- Drives and carries one front wheel of a field robot; 2,000 a year.
- Datum: outer face of the chassis wall; z runs outward.
- Gearbox: hollow output, 20 mm bore from z -33 to 2.5, keyed for a 6 x 6 x 25 mm key.
- Two 6204 bearings (20 x 47 x 14 mm), at z 9 to 23 and 41 to 55.
- A seal's running sleeve, bore 20 mm, from z 55 to 72.
- Wheel hub, bore 20 mm, from z 72 to 102, with the same size of key; an end washer and M8 screw hold it.
- Torque 22 N m, 40 N m peak, at 89 rpm, both ways.
- In a bump: 750 N upward in the plane z 55, with 375 N sideways at the ground, 150 mm below the axis.
- Wet grass and paint.

Everything slides on from one end or the other, so the axle is 20 mm throughout with one 26 mm collar between the bearings, from z 23 to 41. The M8 screw clamps washer, hub, sleeve and outer bearing against it.

It stops at z 101, 1 mm inside the hub's end, so the washer presses on the hub. The inner end stops 1 mm short of the gearbox bore's bottom.

The side load gives 56 N m and the wheel's offset 14 N m. At the hub's keyway that is about 110 MPa, well under the yield of 303 stainless, which I choose because it turns freely and needs no coating on its fits.

The seats under bearings and sleeve are ground to 20.01 mm for a light press. Under gearbox and hub it is 19.98 mm, so those slide on by hand. Both keyways lie on one side and are milled in one set-up, 3.5 mm deep.

The part in CadQuery (millimetres):

```python
"""Axle."""

import math
import cadquery as cq

AXLE_ENDS, AXLE_COLLAR, KEYS_Z, KEY_DEPTH = (-32, 101), (26, 23, 41), (-16.5, 86), 3.5  # DIN 6885
AXLE_D, AXLE_SEAT, AXLE_SEAT_ENDS = 20, 20.01, (8, 71)  # 6204 seats, k5
AXLE_SLIP, AXLE_TAP, AXLE_DRILL = 19.98, 21, 26  # gearbox and hub slide on
PARALLEL_KEY_B = 6  # width
PARALLEL_KEY_L = 25  # length over the round ends
SIDES = (-1, 1)


def tan(degrees):
    return math.tan(math.radians(degrees))


def half_section(points):
    """(radius, z) points of a round piece, ready to revolve about z."""
    return cq.Workplane("XZ").polyline(points).close()


def blind_m8(top, tapped, drilled):
    return half_section([(0, top), (4, top), (4, top - tapped), (3.4, top - tapped), (3.4, top - drilled), (0, top - drilled - 3.4 * tan(31))])


def axle_end(k):
    """From the inner (0) or the outer (1) end to the collar."""
    end, seat, shoulder, lead = AXLE_ENDS[k], AXLE_SEAT_ENDS[k], AXLE_COLLAR[k + 1], -SIDES[k]
    return [(AXLE_D / 2 - 0.5, end), (AXLE_SLIP / 2, end + lead), (AXLE_SLIP / 2, seat - lead / 2), (AXLE_SEAT / 2, seat), (AXLE_SEAT / 2, shoulder), (AXLE_COLLAR[0] / 2, shoulder)]


axle = half_section([(0, AXLE_ENDS[0]), *axle_end(0), *axle_end(1)[::-1], (0, AXLE_ENDS[1])]).revolve(360, (0, 0, 0), (0, 1, 0))
keyways = (
    cq.Workplane("YZ")
    .workplane(offset=AXLE_D / 2 - KEY_DEPTH)
    .pushPoints([(0, z) for z in KEYS_Z])
    .slot2D(PARALLEL_KEY_L, PARALLEL_KEY_B, 90)
    .extrude(PARALLEL_KEY_B)
)
thread = blind_m8(AXLE_ENDS[1], AXLE_TAP, AXLE_DRILL).revolve(360, (0, 0, 0), (0, 1, 0))

result = axle.cut(keyways).cut(thread)
```
